A small quadcopter looks ahead through a video camera, and this part fixes the camera to the frame. Heights are from the craft's underside and X runs forward from its centre, in mm. The frame offers a plinth 16 long and 23 wide, centred at X 119 with its top at height 6, and two M2 threads in it at 5.5 either side of the centre line. The camera body is 19 square and 14 deep, centred at X 121, height 20. It has an M2 thread in the middle of each side, a lens in front and a plug behind. It weighs 12 g and must stay put in a 20 g landing. We build 50 a year.

Only the camera's sides are free for fixing, so the holder is a U: a foot 16 x 23 x 2 mm and two cheeks 2 mm thick, 19 mm apart. The lens and the plug stay clear. Each cheek tapers from the full foot to a 9 mm round about the side screw.

At 20 g the camera pulls with 0.012 x 9.81 x 20 = 2.4 N. Sideways on one cheek, 12 mm above the foot, that gives under 3 MPa across the layers. So it can be PLA, printed solid and standing on its foot without supports.

All four holes are 2.4 mm, clear for M2. The foot's top is at height 8 and the camera's underside at 10.5, so low screw heads fit between them. The holder is screwed down first and the camera goes in after.

The part in FreeCAD (millimetres):

```python
"""Camera holder."""

import math

import FreeCAD as App
import Part
from FreeCAD import Vector

M2_CLEAR = 2.4
LENS_Z = 20
CAMERA_W = 19
CAMERA_X = 121
PLINTH_X = 119
PLINTH_L = 16
PLINTH_TOP = 6
HOLDER_T, HOLDER_SCREW_Y = 2, 5.5
LENS_R = 4.5


def tangent_point(x, z, side):
    """Where the line from (x, z) touches the round end of the cheek."""
    dx, dz = x - CAMERA_X, z - LENS_Z
    angle = math.atan2(dz, dx) + side * math.acos(LENS_R / math.hypot(dx, dz))
    return Vector(CAMERA_X + LENS_R * math.cos(angle), 0, LENS_Z + LENS_R * math.sin(angle))


x0, x1 = PLINTH_X - PLINTH_L / 2, PLINTH_X + PLINTH_L / 2
y0 = -CAMERA_W / 2 - HOLDER_T
z1 = PLINTH_TOP + HOLDER_T

base = Part.makeBox(PLINTH_L, CAMERA_W + 2 * HOLDER_T, HOLDER_T, Vector(x0, y0, PLINTH_TOP))

right = tangent_point(x1, z1, 1)
left = tangent_point(x0, z1, -1)
outline = Part.makePolygon([
    left,
    Vector(x0, 0, z1),
    Vector(x0, 0, PLINTH_TOP),
    Vector(x1, 0, PLINTH_TOP),
    Vector(x1, 0, z1),
    right,
])
arc = Part.Arc(right, Vector(CAMERA_X, 0, LENS_Z + LENS_R), left).toShape()
cheek = Part.Face(Part.Wire(outline.Edges + [arc])).extrude(Vector(0, HOLDER_T, 0))
cheeks = [cheek.translated(Vector(0, y, 0)) for y in (y0, CAMERA_W / 2)]

holder = base.multiFuse(cheeks).removeSplitter()

holes = [Part.makeCylinder(M2_CLEAR / 2, CAMERA_W + 2 * HOLDER_T,
                           Vector(CAMERA_X, y0, LENS_Z), Vector(0, 1, 0))]
for s in (1, -1):
    holes.append(Part.makeCylinder(M2_CLEAR / 2, HOLDER_T,
                                   Vector(PLINTH_X, s * HOLDER_SCREW_Y, PLINTH_TOP)))

result = holder.cut(holes)
Part.show(result)
```
